- The upper jaw over the four arm roots of a quadcopter; a matching plate lies below the roots.
- Datum: body centre in plan, mm.
- Outer arm screws, M4, from below: (±47.8, ±61.3) and (±38.1, ±75.3). They must be undone from below with one key, so this plate holds their nuts: broaching type, 6.4 hole, 1.5 shank, 8.7 body.
- Inner arm screws, M4, at (±12, ±48) pass through to nuts in a heat sink that lies on top.
- M3 screws pass at (±32, ±37), under 6 mm posts, and at (±15.25, ±15.25).
- Each arm runs outward at 35° to the x axis. Its motor, 254 beyond the line of its two outer screws, lifts up to 45 N; the inner screw is 37 behind that line.
- 500 a year; outdoors, -10 to +40 °C; no conductive dust in the shop.

When a motor lifts, its arm levers this plate upward at the outer edge. I put that edge 8 mm beyond the outer screws, 246 mm from the motor and 45 mm from the inner screw. The edge then takes 45 × 291 / 45 = 291 N. The outer screws sit nearer the inner one and take 291 × 45 / 37 = 354 N, or about 177 N each.

The nuts go in from above, so the screws pull them down onto the plate. Their knurls keep them from turning or falling out.

The plate is routed from 3 mm phenolic laminate: twice the nut's shank length, and free of conductive dust. It has a lobe over each arm root and draws in between them, about 115 by 167 mm overall. Fore and aft it stops short in the middle, where there is no root to hold.

Eight holes are 6.4 mm for the nuts. The rest are plain clearance holes, 4.3 mm for the inner arm screws and 3.2 mm for the M3 screws.

CAD program (CadQuery, mm):

```python
"""Clamp plate. Lies across the arm roots and carries the press nuts of their outer screws."""

import math
import cadquery as cq

MOTOR_X, MOTOR_Y = 251, 214  # a wide X, 660 on the diagonal
ARM_ANGLE = 35
PLATE_T = 3
ROTORS = {"front left": (1, -1, -1, -6.5), "front right": (-1, -1, 1, -56), "rear right": (-1, 1, -1, 12.5), "rear left": (1, 1, 1, 45)}
CORNERS = [(side, end) for side, end, _, _ in ROTORS.values()]
M3_CLEAR = 3.2
M4_CLEAR = 4.3
NUT_HOLE = {3: 4.2, 4: 6.4}
STACK_PITCH = 30.5  # the usual square of flight stacks and transmitters
MIDDLE_POST = (32, 37)
LOBE_S, LOBE_HALF = 246, 14.5  # where the clamp ends
OUTER_BOLT, INNER_BOLT = (254, 8.5), (12, 48)  # s and v; x and y
WAIST_EDGE = [(40, 34, 20), (32, 15, 20)]
CLAMP_END_Y = 65


def sin(angle):
    return math.sin(math.radians(angle))


def cos(angle):
    return math.cos(math.radians(angle))


def arm_to_plan(s, v):
    """A point of the rear left arm in the aircraft's plan."""
    return MOTOR_X - s * cos(ARM_ANGLE) + v * sin(ARM_ANGLE), MOTOR_Y - s * sin(ARM_ANGLE) - v * cos(ARM_ANGLE)


def four(*points):
    return [(side * x, end * y) for side, end in CORNERS for x, y in points]


OUTER_BOLTS = [arm_to_plan(OUTER_BOLT[0], way * OUTER_BOLT[1]) for way in (1, -1)]
STACK_BOLT = (STACK_PITCH / 2, STACK_PITCH / 2)
LOBE_EDGE = [(*arm_to_plan(LOBE_S, -LOBE_HALF - 1), 5), (*arm_to_plan(LOBE_S, LOBE_HALF + 1), 5), *WAIST_EDGE]
SIDE_EDGE = [(x, -y, r) for x, y, r in LOBE_EDGE] + LOBE_EDGE[::-1]


def outline(corners):
    """A plate through corners (x, y, radius)."""
    body = cq.Workplane("XY").polyline([(x, y) for x, y, _ in corners]).close().extrude(PLATE_T)
    for radius in sorted({r for _, _, r in corners}):
        places = [cq.Vector(x, y, PLATE_T / 2) for x, y, r in corners if r == radius]
        body = (
            body.edges("|Z")
            .filter(lambda e: any((e.Center() - p).Length < 0.01 for p in places))
            .fillet(radius)
        )
    return body


def symmetric(half):
    return outline(half + [(-x, y, r) for x, y, r in reversed(half)])


plate = symmetric([(14, -CLAMP_END_Y, 15), *SIDE_EDGE, (14, CLAMP_END_Y, 15)])
for d, places in ((NUT_HOLE[4], four(*OUTER_BOLTS)), (M4_CLEAR, four(INNER_BOLT)), (M3_CLEAR, four(MIDDLE_POST, STACK_BOLT))):
    plate = plate.faces(">Z").workplane(origin=(0, 0, 0)).pushPoints(places).hole(d)

result = plate
```
